- Upper half of a quadcopter's slide-in battery case, closed for good.
- Datum: joint plane, centre of the front end; x across, y toward the tail, z up.
- Lower half: 32.6 mm wide, 70.6 mm long, rim 1 mm thick with a central groove 0.45 x 0.15 mm; 1.5 mm holes at (±11, 14.2) and (±9, 68.2).
- Ceiling of the battery bay: z 5.3.
- Cell: top at z 2.65; needs at least 1 mm to swell. Its tabs reach forward over the charger board to y 8.2.
- Charger board: 30 x 10 mm, centre y 6.2, top at z 0, to be held down. Warms while charging at 0.55 A.
- On the board: micro USB socket facing −x, opening 8.6 mm wide up to z 3; charge lamp at (11.8, 6.2).
- Two terminals, 5 x 0.3 mm, leave forward at x ±6 on z 0 and turn down the lower half's front to z −6.5, between fins of that half; coins must not bridge them.
- 100,000 a year.

Nobody should open a lithium pack, so the lid is welded on by ultrasound, and ABS to ABS welds well. A pointed ridge, 0.35 mm wide and 0.3 mm high, runs round the rim, except at the socket and the terminals, and melts into the lower half's groove. Four 1.4 mm pins, 2 mm long, hold the halves in line meanwhile.

The top lies at z 5.1, which leaves 0.2 mm to the bay's ceiling. With a 1 mm wall the cell has 1.45 mm to swell.

A rib comes down to z 0 on the charger board's end away from the socket and holds it there without a screw. Three slots above it let heat out, and a 2.4 mm hole shows the charge lamp. Notches 0.35 mm deep pass the 0.3 mm terminals and keep them down. A fin on each side of each terminal stands 2 mm forward of the case and carries on the lower half's fin, so a coin rests on plastic.

The part in CadQuery (millimetres):

```python
"""Pack lid. Its energy director is drawn as moulded: the crest melts into the floor of the bottom's groove.

Drawn where it sits in the craft: the brief's datum lies at x = 0, y = -4, z = 21.2."""

import math
import cadquery as cq

WALL = 1.0
RIB_DRAFT = 0.6
PLAY = 0.2
SEAM = 26.5
TAIL_Y = 67
WAIST_X = 21.7
HIP_X = 26.5
TAIL_X = 14
HIP = [(WAIST_X, 22.5), (HIP_X, 28), (HIP_X, 49.5)]
PACK_W, PACK_Y, PACK_SEAM, PACK_TOP = 32.6, -4, 21.2, SEAM - PLAY
CELL = (30, 50, 9)
CELL_Y = 12.2
PACK_BOARD, PACK_BOARD_Y = (30, 10), 2.2
CONTACT_X = 6
STRIP = 0.3
TERMINAL_W = 5
SHROUD = 2
WELD_RIDGE = (0.35, 0.3)
CHARGE_LAMP = (11.8, PACK_BOARD_Y)
PACK_VENTS, PACK_VENT_PITCH, PACK_VENT = 3, 2.6, (5, 1.4)


def tan(a):
    return math.tan(math.radians(a))


def both_sides(half):
    """An outline from its +x half, nose first."""
    return half + [(-x, y) for x, y in reversed(half) if x]


def inset_outline(points, by):
    """A polygon with every side moved inward."""
    turn = math.copysign(1, sum(a[0] * b[1] - a[1] * b[0] for a, b in zip(points, points[1:] + points[:1])))
    moved = []
    for before, at, after in zip(points[-1:] + points, points, points[1:] + points[:1]):
        m, n = (cq.Vector(a[1] - b[1], b[0] - a[0], 0).normalized() * turn for a, b in ((before, at), (at, after)))
        corner = cq.Vector(at[0], at[1], 0) + (m + n) * (by / (1 + m.dot(n)))
        moved.append((corner.x, corner.y))
    return moved


def stacked(points, levels):
    """A polygon carried through levels of (z, inset)."""
    wires = [cq.Wire.makePolygon([cq.Vector(x, y, z) for x, y in inset_outline(points, by)], close=True) for z, by in levels]
    return cq.Workplane(obj=cq.Solid.makeLoft(wires, True))


def about(middle, width):
    return middle - width / 2, middle + width / 2


def rib(xs, ys, root, tip):
    """A drafted rib, of the given size at its tip."""
    w, d = xs[1] - xs[0], ys[1] - ys[0]
    spread = 2 * abs(tip - root) * tan(RIB_DRAFT)
    return (
        cq.Workplane("XY", origin=(sum(xs) / 2, sum(ys) / 2, root))
        .rect(w + spread, d + spread)
        .workplane(offset=tip - root)
        .rect(w, d)
        .loft(ruled=True)
    )


def peg(at, d, root, tip):
    """An upright drafted boss or core pin, d across at its tip."""
    h = abs(tip - root)
    cone = cq.Solid.makeCone(d / 2 + h * tan(RIB_DRAFT), d / 2, h, cq.Vector(*at, root), cq.Vector(0, 0, tip - root))
    return cq.Workplane(obj=cone)


TAIL_SLANT = math.degrees(math.atan2(HIP_X - TAIL_X, TAIL_Y - HIP[2][1]))


def tail_y(x):
    """Where the tail's slanted side stands at x."""
    return TAIL_Y - (x - TAIL_X) / tan(TAIL_SLANT)


PACK_PLAN = both_sides([(PACK_W / 2 - 0.8, PACK_Y), (PACK_W / 2, PACK_Y + 0.8), (PACK_W / 2, tail_y(PACK_W / 2) - 0.6), (TAIL_X - 0.2, TAIL_Y - 0.4)])
PACK_PINS = [(s * x, y) for x, y in ((11, CELL_Y - 2), (9, CELL_Y + CELL[1] + 2)) for s in (1, -1)]
USB_W, USB_Z = 8.6, (PACK_SEAM - 0.5, PACK_SEAM + 3)  # round the flared mouth of a micro USB B socket


def pack_skin(far, inset=0.0):
    """The lid's half of the case, from its seam to z = far."""
    return stacked(PACK_PLAN, [(PACK_SEAM - inset, inset), (far - (0.5 + 0.7 * inset), inset + 0.1), (far - inset, 0.6 + 0.7 * inset)])


def terminal_notches(depth):
    """Notches so deep above the seam, which also part the weld line below it."""
    return (
        cq.Workplane("XY", origin=(0, PACK_Y - 1, PACK_SEAM - 1))
        .pushPoints([(CONTACT_X, 0), (-CONTACT_X, 0)])
        .box(TERMINAL_W + PLAY, WALL + 1.2, depth + 1, centered=(True, False, False))
    )


def terminal_shrouds(far):
    """A fin on each side of each terminal, which keeps coins and keys off it."""
    xs = [s * CONTACT_X + k * (TERMINAL_W / 2 + 0.25 + WALL / 2) for s in (1, -1) for k in (1, -1)]
    return [rib(about(x, WALL), (PACK_Y - SHROUD, PACK_Y + 0.7), PACK_SEAM, far) for x in xs]


def usb_window():
    return cq.Workplane("XY", origin=(-PACK_W / 2 - 1, PACK_BOARD_Y, USB_Z[0])).box(
        2.2, USB_W, USB_Z[1] - USB_Z[0], centered=(False, True, False)
    )


def weld_line(root, tip, depth):
    """A bead along the middle of the case's rim, root wide at the seam and tip wide so deep under it."""
    outer, inner = (stacked(PACK_PLAN, [(PACK_SEAM, (WALL + s * root) / 2), (PACK_SEAM - depth, (WALL + s * tip) / 2)]) for s in (-1, 1))
    return outer.cut(inner)


root = PACK_TOP - WALL / 2
room = pack_skin(PACK_TOP, WALL).cut(rib((PACK_BOARD[0] / 2 - 0.8, PACK_W / 2), about(PACK_BOARD_Y, 4), root, PACK_SEAM))
for at in PACK_PINS:
    room = room.cut(peg(at, 2.4, root, PACK_SEAM))
for x, y in PACK_PINS[2:]:
    room = room.cut(rib(about(x, 2), (y, TAIL_Y), root, PACK_SEAM))

half = pack_skin(PACK_TOP).cut(room)
for at in PACK_PINS:
    half = half.union(peg(at, 1.4, PACK_SEAM, PACK_SEAM - 2))
for fin in terminal_shrouds(PACK_SEAM + 2):
    half = half.union(fin)
half = half.union(weld_line(WELD_RIDGE[0], 0.02, WELD_RIDGE[1]))

lamp = cq.Workplane("XY", origin=(*CHARGE_LAMP, PACK_SEAM)).circle(2.4 / 2).extrude(PACK_TOP - PACK_SEAM)
half = half.cut(terminal_notches(STRIP + 0.05)).cut(usb_window()).cut(lamp)

# Vents over the charger, clear of the cell's tabs
vents = (
    cq.Workplane("XY", origin=(0, PACK_BOARD_Y - 1, PACK_TOP))
    .rarray(PACK_VENT_PITCH, 1, PACK_VENTS, 1)
    .slot2D(*PACK_VENT, 90)
    .extrude(-WALL)
)

result = half.cut(vents)
```
